When the electrical box of a mower is open, its lid should stop at 120° and rest there, without hanging on its hinges. Design the stay that does it, inside one end of the box.

Positions are from the hinge's axis with the lid shut. An M6 stud on the lid is 62 mm behind the axis and 16 mm below it. A fixed M6 pin on the box is 82 mm behind and 56 mm below. The stay joins the two, runs free from shut to open, and needs no hand to set it. Both have lock nuts that keep the stay on without clamping it.

Someone leaning on the open lid's edge with 50 N pulls the stay with about 330 N. Damp air, some dust. 400 a year.

A flat strip with a hole for the lid's stud and a long slot for the box's pin needs no spring or catch: the end of the slot is the stop.

The slot's ends come from the lid's swing. Shut, stud and pin are 44.7 mm apart; at 120° they are 153.9 mm apart. The slot's centres therefore run from 41 mm, so that the pin never touches when the lid is shut, to 153.6 mm, which lets the 6 mm pin meet the end of the 6.6 mm slot at about 120°.

The strip is 17 mm wide, leaving 5.2 mm on each side of the slot. In 2 mm sheet, 330 N gives about 16 MPa there. The 2 mm is more for stiffness, so that a long slotted strip doesn't bend in the hand. Laser cut from DC01, deburred so that it slides, and zinc plated, since paint would rub off.

CAD program (CadQuery, mm):

```python
"""Lid stay, drawn flat: the hole for the lid's stud is at the origin, and the slot runs along +x.

The places below are the mower's own, x forward and z up, with the lid shut; the hinge's axis is at HINGE_AT.
"""

import math
import cadquery as cq

CLEAR = {3: 3.4, 4: 4.5, 5: 5.5, 6: 6.6, 8: 9, 10: 11, 12: 13.5, 20: 20.5}  # clearance holes
BOX_FRONT = -352
BOX_TOP = 600
HINGE_AT = (BOX_FRONT + 4, BOX_TOP + 4)
LID_OPEN = 120
LID_STAY_PIVOT = (-410, 588)
LID_STAY_PIN = (-430, 548)
LID_STAY_W = 17
LID_STAY_T = 2


def polar(r, angle, centre=(0, 0)):
    return centre[0] + r * math.cos(math.radians(angle)), centre[1] + r * math.sin(math.radians(angle))


def bearing(start, end):
    return math.degrees(math.atan2(end[1] - start[1], end[0] - start[0]))


opened = polar(math.dist(HINGE_AT, LID_STAY_PIVOT), bearing(HINGE_AT, LID_STAY_PIVOT) - LID_OPEN, HINGE_AT)
near, far = round(math.dist(LID_STAY_PIVOT, LID_STAY_PIN)) - 4, math.dist(opened, LID_STAY_PIN) - (CLEAR[6] - 6) / 2
stay = (
    cq.Workplane("XY")
    .moveTo(far / 2, 0)
    .slot2D(far + LID_STAY_W, LID_STAY_W)
    .moveTo(0, 0)
    .circle(CLEAR[6] / 2)
    .moveTo((near + far) / 2, 0)
    .slot2D(far - near + CLEAR[6], CLEAR[6])
    .extrude(LID_STAY_T)
)

result = stay
```
